Cables rise through the middle of a robot's base joint, past turning gears and grease. Design the fixed guard round them. One per robot, 250 a year.

Heights count from the underside of the base's iron deck, upward. The deck has a 60 mm bore, 18 mm long, with a faced ring round it underneath; there is free room below. From 55 to 127 mm a gear sleeve with a 64 mm bore spins round your part at up to 1250 rpm. From 129.5 to 137.5 mm a lip seal for a 60 mm shaft, fixed in the turning casting, must run on it and keep the grease out. That casting ends at 142 mm, and the cables mustn't touch it.

The joint turns 170° each way at up to 210°/s. The cables twist inside and need at least 48 mm clear after rounded plastic bushes, which narrow the bore by 2 mm all round, are pushed into both ends.

A steel pipe does all of this in one piece. The seal fixes the outside at 60 mm, which leaves 2 mm all round to the spinning sleeve. A 54 mm bore gives a 3 mm wall and 50 mm clear inside the bushes.

The pipe is pressed into the deck from below. Over those 18 mm it is 60.08 mm across, and above them 60 mm, so the seal's track isn't oversize. A collar 65 mm across and 4 mm thick stops against the faced ring and sets the height. The top end stands at 146 mm, 4 mm above the turning casting, so the cables leave clear of it.

The seal has to slide over that end when the casting is fitted. A plain 0.5 mm chamfer would leave the end 59 mm across, and a relaxed lip for a 60 mm shaft is usually narrower, so it could catch, tear and leak. The outer chamfer therefore runs down to 56 mm at 20° to the axis; it is 5.5 mm long and ends 3 mm above the seal. Inside it the bore keeps a 0.5 mm chamfer, which leaves a flat rim 0.5 mm wide; that rim carries only the plastic bush.

It is turned from C45 tube, because that steel can be hardened where the lip rubs; a soft track would wear a groove and leak grease onto the cables. The outside is ground after hardening, and the pipe is blackened.

CAD program (CadQuery, mm):

```python
"""J1 cable pipe. z counts up from the base's foot; the underside of the deck, the brief's zero, lies at z = 170."""

import math
import cadquery as cq

TIGHT = 0.08  # on a tube or a spring pin that is pressed in
LEAD_IN = 0.5

J1_SPOTFACE = 170
J1_PIPE, PIPE_PRESSED = (60, 54, J1_SPOTFACE, 316), 18
LIP_LEAD_IN = (56, 20)  # diameter of the pipe's top end, and degrees to the axis: the seal's relaxed lip slides on over it


def pipe(d, bore, seat, end):
    """A cable pipe with a collar; it is tight where it is pressed in, and its seal runs further up."""
    foot = seat - 4
    collar, pressed, outside, inside = (d + 5) / 2, (d + TIGHT) / 2, d / 2, bore / 2
    tip, slope = LIP_LEAD_IN
    cone = (d - tip) / 2 / math.tan(math.radians(slope))
    return (
        cq.Workplane("XZ")
        .polyline([
            (inside + LEAD_IN, foot),
            (collar - LEAD_IN, foot),
            (collar, foot + LEAD_IN),
            (collar, seat - LEAD_IN),
            (collar - LEAD_IN, seat),
            (pressed, seat),
            (pressed, seat + PIPE_PRESSED),
            (outside, seat + PIPE_PRESSED + 1),  # a step of a few tenths is a short cone
            (outside, end - cone),
            (tip / 2, end),
            (inside + LEAD_IN, end),
            (inside, end - LEAD_IN),
            (inside, foot + LEAD_IN),
        ])
        .close()
        .revolve(360, (0, 0), (0, 1))
    )


result = pipe(*J1_PIPE)
```
